- Sides and back of the battery's housing on a pallet truck's lifting frame.
- Datum: front face of the frame's front wall, on the centre line, level with the fork tops.
- Battery: 58 kg, 616 mm wide, with mounting ears 668 mm over all, on a ledge at each side. Its back is 197 mm behind the datum.
- The front wall, 8 mm thick, carries a rail whose top is 688 mm up. A lid rests on the rail and comes down over the housing. Four M5 screws fix it from behind, 17 mm below the rail's top and 190 mm apart.
- Forks and four upright stop plates join the lowest 170 mm of the back. A pallet can push there with 2.6 kN.
- The pallet stop begins 290 mm behind the datum.
- Indoors; 600 a year.

Three walls in one sheet save two long corner welds and keep the housing square, so I fold 3 mm mild steel into a U.

It measures 680 mm outside, which leaves 674 inside and 3 mm beside each battery ear. At 205 mm deep it clears the battery's back by 5 mm. The inner bend radius is 12 mm, outside the battery's footprint. The walls weigh about 18 kg, and 29 kg of battery on each side loads them lightly. The pallet's push enters low down, where floor and forks are welded on and back the sheet up.

The top edge ends 1.9 mm below the rail's top. The lid therefore rests on the rail and not on a thin sheet edge.

Four holes in the back take self-clinching nuts, since nobody can hold a nut inside once the lid is on. These holes are drilled, to suit the nuts' press fit.

The part in FreeCAD (millimetres):

```python
"""Battery box. Both sides and the back of the battery box.

The origin is the truck's, on the floor; the brief's datum lies at x = 220, y = 0, z = 215 (forks raised). x points backward, along the forks, and z up.
"""

import FreeCAD as App
import Part
from FreeCAD import Vector

T2 = 1.9
T3 = 3.04
CLINCH = {5: (6.4, 8.7, 2), 6: (8.7, 11, 4)}  # self-clinching nuts: hole, body, height
LIFT = 125
FORK_TOP = 90 + LIFT
BOX_X, BOX_Y, BOX_TOP, BOX_BEND = (220, 425), 340, 903, 12
LID_PITCH = 190


def rounded_block(depth, radius):
    """A block set in by depth at the sides and the back, its two upright back edges rounded."""
    block = Part.makeBox(
        BOX_X[1] - BOX_X[0] - depth,
        2 * (BOX_Y - depth),
        BOX_TOP - T2 - FORK_TOP,
        Vector(BOX_X[0], depth - BOX_Y, FORK_TOP),
    )
    edges = [e for e in block.Edges if e.BoundBox.ZLength > 1 and e.CenterOfMass.x > BOX_X[1] - depth - 1]
    return block.makeFillet(radius, edges)


LID_SCREWS = [Vector(BOX_X[1] + T2, (i - 1.5) * LID_PITCH, BOX_TOP - 17) for i in range(4)]

box = rounded_block(0, BOX_BEND + T3).cut(rounded_block(T3, BOX_BEND))
holes = [Part.makeCylinder(CLINCH[5][0] / 2, 10, p, Vector(-1, 0, 0)) for p in LID_SCREWS]
box = box.cut(holes)

result = box
Part.show(result)
```
